- Carries the controls of a robot station, about 13 kg, fitted at the bench and then lifted as one into a cabinet from its open bottom.
- Wall: four M6 bosses, 20 high, on 480 × 640 mm.
- Positions from the plate's middle (across; up), all for M4 × 8 screws, which reach 6 mm past the units' feet and 7 mm past the rail:
  - controller −100; 129 and 291
  - lift drive 110; 114 and 296
  - braking resistor, 300 W, 195; 119 and 291
  - 48 V supply −85; −290 and −100
  - mains filter 105; −201 and −99
  - air valve 105; −306 and −244
  - filter regulator 190; −281 and −119
  - top hat rail ±220; 10
  - earth terminal 60; 105
- Room: 580 × 720 mm.
- All metal feet should be earthed through it.

Everything here is screwed on from the front and nobody can hold a nut behind once it hangs in the cabinet, so the plate has to carry its own threads. A thickness of 6 gives M4 one and a half diameters, exactly what the units' screws reach, and keeps the plate stiff between four corner bosses.

In steel it would weigh about 17 kg. In 5052 it is 5.7, which matters when it goes up through the cabinet's bottom with 13 kg of controls on it. Aluminium also spreads the braking resistor's heat. I leave it uncoated, so that the earth screw and the units' feet touch bare metal.

The outline is 520 × 680 with 5 mm corners, 20 mm beyond the bosses on each side. Four 6.6 holes fit those, and 17 holes are tapped M4. The laser cuts the outline, then the holes are drilled and tapped. At 120 a year a changed unit only means a changed drawing.

CAD program (build123d, mm):

```python
"""Backplate."""

from functools import cache
from build123d import *

CLEAR = {3: 3.4, 4: 4.5, 5: 5.5, 6: 6.6, 8: 9, 10: 11, 12: 13.5}
BACKPLATE = (520, 680)
BACKPLATE_T = 6
BACKPLATE_STUDS = (480, 640)
EAR = 12
UNITS = {"Robot controller": (240, 150, 110, -100, 210), "Lift drive": (55, 170, 150, 110, 205), "Braking resistor": (40, 160, 20, 195, 205), "Arm supply": (278, 178, 64, -85, -195),
         "Mains filter": (55, 90, 45, 105, -150), "Air valve": (40, 50, 45, 105, -275), "Filter regulator": (50, 150, 55, 190, -200)}
DIN_V = 10
DIN_SCREWS = 440
UP = (Align.CENTER, Align.CENTER, Align.MIN)
CUT = Mode.SUBTRACT


def disc(d, z0, z1, mode=Mode.ADD):
    with Locations((0, 0, min(z0, z1))):
        Cylinder(d / 2, abs(z1 - z0), align=UP, mode=mode)


def rounded(width, depth, r, z=0):
    with BuildSketch(Plane.XY.offset(z)) as sketch:
        RectangleRounded(width, depth, r)
    return sketch.sketch


def grid_of(pitches, z=0, at=(0, 0)):
    return [Pos(at[0] + x * pitches[0] / 2, at[1] + y * pitches[1] / 2, z) for x in (-1, 1) for y in (-1, 1)]


def drilled(spots, d, depth):
    """Holes that go down the z axis of each place."""
    with Locations(*spots):
        disc(d, -depth, 0.5, CUT)


def unit_screws(name, z=0):
    _, height, _, u, v = UNITS[name]
    return [Pos(u, v + side * (height + EAR) / 2, z) for side in (-1, 1)]


def din_screws(z=0):
    return [Pos(side * DIN_SCREWS / 2, DIN_V, z) for side in (-1, 1)]


EARTH_AT = (60, 105)


@cache
def make_backplate():
    with BuildPart() as plate:
        extrude(rounded(*BACKPLATE, 5), -BACKPLATE_T)
        drilled(grid_of(BACKPLATE_STUDS), CLEAR[6], BACKPLATE_T)
        drilled([spot for name in UNITS for spot in unit_screws(name)] + din_screws() + [Pos(*EARTH_AT)], 4, BACKPLATE_T)
    return plate.part


result = make_backplate()
```
